The stump of an above-knee amputee rests in a stiff outer socket. Between them goes a soft, airtight cup, which is this part. Heights start at the outer socket's inner floor.

- It must follow the wearer's limb, of which a solid model is supplied. The outer socket's inside has the same shape, one wall thickness out, and widens to about 190 mm at the top.
- The outer socket has a large window, and its edge dips to 225 mm at the lowest. Skin must not rub on that edge.
- A suction valve passes through both walls 20 mm up, at the front corner. Its neck is 24 mm across. A nut 32 mm across and 3 mm thick clamps from inside, 2.5 mm from a flat seat in the outer socket. The joint must hold vacuum, and the nut must not press on the limb.
- Sweat and daily washing.
- 3,000 a year, each different.

Each cup fits one person, so a metal mould makes no sense. Silicone is cured on the limb model itself and peeled off, which gives the limb's shape directly. It is soft on skin and stands washing.

The wall is 2.8 mm, with a 0.05 mm gap to the outer socket. The rounded brim rises well above the outer one where that dips: 262 mm against 225 mm at the lowest part. So the limb meets soft rubber there. Beside that dip the outer edge rises again to 275 mm. A brim that sloped evenly down past it would top it by only 1 to 3 mm for some 25 mm of the way round, so skin could roll over onto it. The cup's brim is therefore some 10 mm higher there, and tops the outer edge by more than 10 mm.

Round the valve the cup has a flat boss 3 mm thick. The nut leaves it 2.5 mm, which squeezes it by a sixth and makes the seal. The hole is 23.6 mm, so it also grips the 24 mm neck.

A cushion up to 54 mm across swells inward round the nut and runs out into the wall. The nut lies in a recess of it, flush, and the limb feels no edge.

The bare limb model doesn't give these shapes, so it is altered round the valve before the silicone goes on. A flat disc 32.2 mm across is set into it for the nut's recess, and the surface round the disc is cut back by up to 2.3 mm for the cushion. A flat plate, held 3 mm off the disc while the silicone cures, shapes the boss from outside.

The part in CadQuery (millimetres):

```python
"""Inner socket. Heights (z) start 42 mm below the outer socket's inner floor."""

import math
import cadquery as cq

SOCKET_FLOOR, SOCKET_FLOOR_THICK, SOCKET_WALL, LINER_WALL, LINER_GAP = 24, 18, 4, 2.8, 0.05
SOCKET_ROWS = [(SOCKET_FLOOR, -32, 32, 32), (35, -45, 46, 45), (52, -55, 54, 53), (80, -64, 57, 58), (114, -71, 60, 62), (148, -77, 62, 66), (182, -85, 63, 69), (216, -93, 61.5, 72), (250, -101, 59, 73.5),
               (284, -107, 57, 75), (311, -110.5, 65, 77.5), (338, -113.7, 79, 81), (365, -116.3, 83, 83.5), (440, -114, 83, 86)]
LINER_BRIM = [(0, 351), (12, 360), (33, 376), (53, 391), (76, 405), (101, 418), (129, 428), (146, 430), (163, 425), (180, 402), (198, 378), (214, 350), (228, 333), (246, 330), (262, 326), (276, 314), (297, 304), (321, 309),
              (340, 324), (360, 351)]  # angle round the socket, height of the edge; from 246 to 276 degrees it keeps skin off the outer socket's edge, which rises there
VALVE_ANGLE = 312
VALVE_HEIGHT = 62
VALVE_HOLE = 23.6
VALVE_NUT_D = 32
VALVE_NUT_Z = (-9.5, -6.5)
VALVE_SEAL_Z, VALVE_CUSHION_D = (-7, -4), 54  # the inner socket is flat here, and the nut squeezes it by a sixth; round the nut it swells until that lies flush
ANCHOR_TOP = SOCKET_FLOOR + SOCKET_FLOOR_THICK  # the outer socket's inner floor


def polar(radius, angle):
    return radius * math.cos(math.radians(angle)), radius * math.sin(math.radians(angle))


def blend(rows, knots, s):
    """The row at s, on smooth curves through the rows that never overshoot them."""
    rates = [[(v - u) / (t1 - t0) for u, v in zip(a, b)] for a, b, t0, t1 in zip(rows, rows[1:], knots, knots[1:])]
    slopes = [rates[0], *([2 * p * q / (p + q) if p * q > 0 else 0 for p, q in zip(a, b)] for a, b in zip(rates, rates[1:])), rates[-1]]
    k = min(max(sum(t <= s for t in knots) - 1, 0), len(rows) - 2)
    h = knots[k + 1] - knots[k]
    t = (s - knots[k]) / h
    return [(1 + 2 * t) * (1 - t) ** 2 * a + t * (1 - t) ** 2 * h * p + t * t * (3 - 2 * t) * b + t * t * (t - 1) * h * q for a, b, p, q in zip(rows[k], rows[k + 1], slopes[k], slopes[k + 1])]


def socket_spot(angle, z):
    """A point of the socket's outside, and the way out there."""
    def at(angle, z):
        _, left, right, half = blend(SOCKET_ROWS, [row[0] for row in SOCKET_ROWS], z)
        u, v = polar(1, angle)
        return cq.Vector(left + (right - left) * (u + 1) / 2, half * v, z)
    return at(angle, z), (at(angle + 1, z) - at(angle - 1, z)).cross(at(angle, z + 2) - at(angle, z - 2)).normalized()


def socket_rings(inset, wall, brim, floor, floor_thick):
    """Rings of the outside, the rounded brim and the inside of a cup that follows the socket so far inside it."""
    angles, count = [k * 7.5 for k in range(48)], 26
    tops = [blend(brim, [row[0] for row in brim], angle)[1] for angle in angles]

    def rings(depth, start):
        found = []
        for i in range(count):
            share = 0.25 * i / (count - 1) + 0.75 * (i / (count - 1)) ** 1.6
            spots = [socket_spot(angle, start + (top - start) * share) for angle, top in zip(angles, tops)]
            found.append([p - cq.Vector(out.x, out.y, 0) * (depth / (1 - out.z ** 2)) for p, out in spots])
        return found

    outer, inner = rings(inset, floor), rings(inset + wall, floor + floor_thick)
    crest = [(a + b) * 0.5 + (a - below).normalized() * (wall / 3) for a, b, below in zip(outer[-1], inner[-1], outer[-2])]
    return outer, [outer[-1], crest, inner[-1]], inner[::-1]


def sewn(*runs):
    """The solid within runs of rings that follow on from each other, closed flat at both ends."""
    ribs = [cq.Wire.assembleEdges([cq.Edge.makeSpline([ring[k] for ring in run], parameters=list(range(len(run)))) for run in runs]) for k in range(len(runs[0][0]))]
    seam = len(ribs) // 4
    wall = cq.Solid.makeLoft(ribs[seam:] + ribs[:seam + 1])
    ends = [cq.Face.makeFromWires(cq.Wire.assembleEdges([edge])) for edge in wall.Edges() if edge.BoundingBox().zlen < 0.001 and edge.IsClosed()]
    return cq.Workplane(obj=cq.Solid.makeSolid(cq.Shell.makeShell([*wall.Faces(), *ends])))


def valve_plane():
    spot, out = socket_spot(VALVE_ANGLE, VALVE_HEIGHT)
    return cq.Plane(origin=spot, normal=out)


def closed(profile):
    """An outer profile closed along the axis."""
    return [(0, profile[0][1]), *profile, (0, profile[-1][1])]


INNER_SOCKET = (SOCKET_WALL + LINER_GAP, LINER_WALL, LINER_BRIM, SOCKET_FLOOR + SOCKET_FLOOR_THICK + LINER_GAP, LINER_WALL)


def valve_opening(d):
    return cq.Workplane(valve_plane()).workplane(offset=-15).circle(d / 2).extrude(200)


def about_valve(profile):
    turned = cq.Workplane("XZ").polyline(closed(profile)).close().revolve(360, (0, 0, 0), (0, 1, 0))
    return cq.Workplane(obj=turned.val().moved(cq.Location(valve_plane())))


def socket_end(inset):
    """What lies so far inside the socket's lower end."""
    top = VALVE_HEIGHT + VALVE_CUSHION_D
    return sewn(socket_rings(inset, SOCKET_WALL, [(0, top), (360, top)], ANCHOR_TOP + LINER_WALL / 2, 0)[0])


def valve_boss():
    """The inner socket's flat boss; the outer socket has a seat of the same shape."""
    r, deep = VALVE_NUT_D / 2 + 0.5, VALVE_SEAL_Z[1] - VALVE_NUT_Z[0]
    return about_valve([(r, VALVE_SEAL_Z[1]), (r + deep, VALVE_NUT_Z[0])])


def valve_swell():
    """What the inner socket has round the valve besides its wall: the boss, and a cushion that runs out into the wall."""
    cushion = about_valve([(VALVE_CUSHION_D / 2, 0), (VALVE_CUSHION_D / 2, VALVE_SEAL_Z[0]), (VALVE_NUT_D / 2 + 1.5, VALVE_NUT_Z[0])])
    return cushion.intersect(socket_end(SOCKET_WALL + LINER_WALL / 2).union(valve_boss()))


def nut_room():
    return about_valve([(VALVE_NUT_D / 2 + 0.1, VALVE_SEAL_Z[0]), (VALVE_NUT_D / 2 + 0.1, 2 * VALVE_NUT_Z[0])])


liner = (
    sewn(*socket_rings(*INNER_SOCKET))
    .union(valve_swell())
    .cut(nut_room())
    .cut(valve_opening(VALVE_HOLE))
)

result = liner
```
